- Job: cut receipts as a clerk pulls the paper forward and up with one hand.
- Datum: x from the paper's middle, y back from the printer's front, z up from the table, in mm.
- Paper: 70 wide, 0.1 thick, rising vertically with its front face at y 93.9. It must pass untouched until it is pulled.
- Cover above: two bosses about 5 across, at x ±50, y 86, with their faces pointing down at z 73.2 and bored 1.8.
- The front lip of the cover's paper slot, 80 wide between x -40 and 40, slopes from y 89, z 73.5 up to y 92, z 75.5. The cutting edge must reach past it.
- Indoors, with paper dust, and within reach of fingers.
- 30,000 needed a year.

A thin hard edge is needed close to the paper but clear of it. Stainless spring steel 301, 0.3 mm thick, is stamped from hard strip and needs no hardening or plating afterwards.

The flat part lies under the two bosses, with 2.4 mm holes for 2.2 mm screws. From there the strip bends up at 31°, following the slot's lip, with an inner radius of 1.2 mm, four thicknesses, so that the hard strip doesn't crack. The tips end at y 93.1, z 75.5: 1.1 mm past the lip and 0.8 mm short of the paper. Paper pulled forward over them pushes forward and down, mostly along the strip, so the thin metal bends little.

There are 38 teeth at 2 mm pitch, 1.2 mm deep. They span 76 mm, 3 mm past each edge of the paper, so a receipt that wanders sideways still meets teeth.

The part in CadQuery (millimetres):

```python
"""Tear bar."""

import math
import cadquery as cq

TEAR_SCREWS, TEAR_Z, TEAR_T = [(-50, 86), (50, 86)], 73.2, 0.3
TEAR_ANGLE, TEAR_L, TEAR_PITCH, TEAR_TEETH = 31, 4.8, 2, 38
M2_CLEAR = 2.4


def polar(r, angle, about=(0, 0)):
    return about[0] + r * math.cos(math.radians(angle)), about[1] + r * math.sin(math.radians(angle))


(x, y), z, half = TEAR_SCREWS[1], TEAR_Z - TEAR_T / 2, TEAR_TEETH * TEAR_PITCH / 2
knee = y + 2.9, z
tips = polar(TEAR_L, TEAR_ANGLE, knee)
notches = [(TEAR_PITCH * k / 2 - half, -1.2 * (1 - k % 2)) for k in range(2 * TEAR_TEETH + 1)]

# Sheet bent up at the knee, with the inner radius 1.2
inner, outer = 1.2, 1.2 + TEAR_T
middle = (inner + outer) / 2
centre = knee[0] - middle * math.tan(math.radians(TEAR_ANGLE / 2)), z + middle
end = polar(TEAR_L + 0.5, TEAR_ANGLE, knee)
strip = (
    cq.Workplane("YZ")
    .moveTo(y - 2.5, z - TEAR_T / 2)
    .lineTo(*polar(outer, -90, centre))
    .threePointArc(polar(outer, TEAR_ANGLE / 2 - 90, centre), polar(outer, TEAR_ANGLE - 90, centre))
    .lineTo(*polar(TEAR_T / 2, TEAR_ANGLE - 90, end))
    .lineTo(*polar(TEAR_T / 2, TEAR_ANGLE + 90, end))
    .lineTo(*polar(inner, TEAR_ANGLE - 90, centre))
    .threePointArc(polar(inner, TEAR_ANGLE / 2 - 90, centre), polar(inner, -90, centre))
    .lineTo(y - 2.5, z + TEAR_T / 2)
    .close()
    .extrude(half, both=True)
)

# Screw plate
plate = (
    cq.Workplane("XY", origin=(0, y - 0.15, z))
    .box(2 * (x + 3), 4.7, TEAR_T)
    .edges("|Z")
    .fillet(1)
    .faces(">Z")
    .workplane(origin=(0, 0, 0))
    .pushPoints(TEAR_SCREWS)
    .hole(M2_CLEAR)
)

# Teeth, cut square to the bent-up sheet
teeth = (
    cq.Workplane("XY", origin=(0, *tips))
    .transformed(rotate=(TEAR_ANGLE, 0, 0))
    .polyline([*notches, (half, 1), (-half, 1)])
    .close()
    .extrude(1, both=True)
)

result = plate.union(strip).cut(teeth)
```
